This is the base member under each side of a gym rack, and it carries two uprights of 90 x 50 mm tube, 90 mm across the machine. Measured back from the front of the base, which may be up to 1500 mm long, the uprights' centre lines meet its top at 105 and 1240 mm. Rubber feet 125 mm long sit under it at 70 and 1270 mm, each with two M8 screws 35 mm either side of its middle. A guide shaft's socket stands on top at 362 mm, held by an M10 bolt that must unscrew from below with the machine standing, and pushes down with up to 2.1 kN when a full bar is let go. Two 12 mm rods, 20 mm either side of the centre line and leaning forward 6.5 degrees, need locating at 1178 mm. We need 600 a year.

The uprights stand almost over the feet, so only the socket load bends the rail. I lay 90 x 50 x 3 tube in S355 flat: it matches the uprights' width for welding and keeps the base low. At the socket, 2.1 kN gives about 460 Nm and some 40 MPa, with the holes allowed for.

The tube is sawn to 1330 mm; a plug with a 5 mm head closes each end. The socket hole is 11 mm in the top wall and 20 mm in the bottom one. An 18 mm spacer passes through the larger hole, so the bolt clamps only the top wall and its head stays in reach underneath. A 3 mm wall gives an M8 thread little more than two turns, so the four foot holes are 11 mm, for blind rivet nuts. The two rod holes are 12.5 mm, through the top wall only and drilled at 6.5 degrees, so the rods drop in without binding. Powder coating follows welding.

The part in OpenSCAD (millimetres):

```openscad
// Rail. y runs back from the front of the base, plug head included; z = 0 is the middle of the tube's height.

$fn = 96;
eps = 0.1;

TUBE_W = 90; // frame tube
TUBE_D = 50;
WALL = 3;
TUBE_R = 5;
HOLE_M10 = 11;
KEY_HOLE = 20;
RIVET_HOLE = 11;
PLUG_HEAD = 5;
SIDES = [-1, 1];
DEPTH = 1340;
FOOT_H = 25;
FOOT_Y = 70;
FOOT_SCREWS = [-35, 35];
FEET = [FOOT_Y, DEPTH - FOOT_Y];
DECK = FOOT_H + TUBE_D; // top of the rail, above the floor
POST_Y = 105;
LEAN = 7;
LEG_Y = 1240;
RAKE = 6.5;

function guide_y(v, z) = POST_Y + v / cos(LEAN) + (z - DECK) * tan(LEAN);

function rear_y(w, z) = LEG_Y + w / cos(RAKE) - (z - DECK) * tan(RAKE);

ROD_V = 255;
RUNNER_HOLE = 12.5;
RUNNER_W = -62;
RUNNER_X = 20;

// over: extra length at each end
module rounded_bar(w, h, r, over = 0) {
    translate([0, PLUG_HEAD - over, 0])
        rotate([-90, 0, 0])
            linear_extrude(DEPTH - 2 * PLUG_HEAD + 2 * over)
                offset(r)
                    square([w - 2 * r, h - 2 * r], center = true);
}

module socket() {
    translate([0, guide_y(ROD_V, DECK), 0]) {
        cylinder(d = HOLE_M10, h = 2 * TUBE_D, center = true);
        translate([0, 0, -TUBE_D])
            cylinder(d = KEY_HOLE, h = TUBE_D);
    }
}

module rivets() {
    for (y = FEET, off = FOOT_SCREWS)
        translate([0, y + off, -TUBE_D])
            cylinder(d = RIVET_HOLE, h = TUBE_D);
}

module runners() {
    translate([0, rear_y(RUNNER_W, DECK), TUBE_D / 2])
        rotate([RAKE, 0, 0])
            for (side = SIDES)
                translate([side * RUNNER_X, 0, 0])
                    cylinder(d = RUNNER_HOLE, h = TUBE_D, center = true);
}

module rail() {
    difference() {
        rounded_bar(TUBE_W, TUBE_D, TUBE_R);
        rounded_bar(TUBE_W - 2 * WALL, TUBE_D - 2 * WALL, TUBE_R - WALL, over = eps);

        // the socket's bolt and its spacer go in from below
        socket();

        rivets();

        // for the two leaning 12 mm rods
        runners();
    }
}

rail();
```
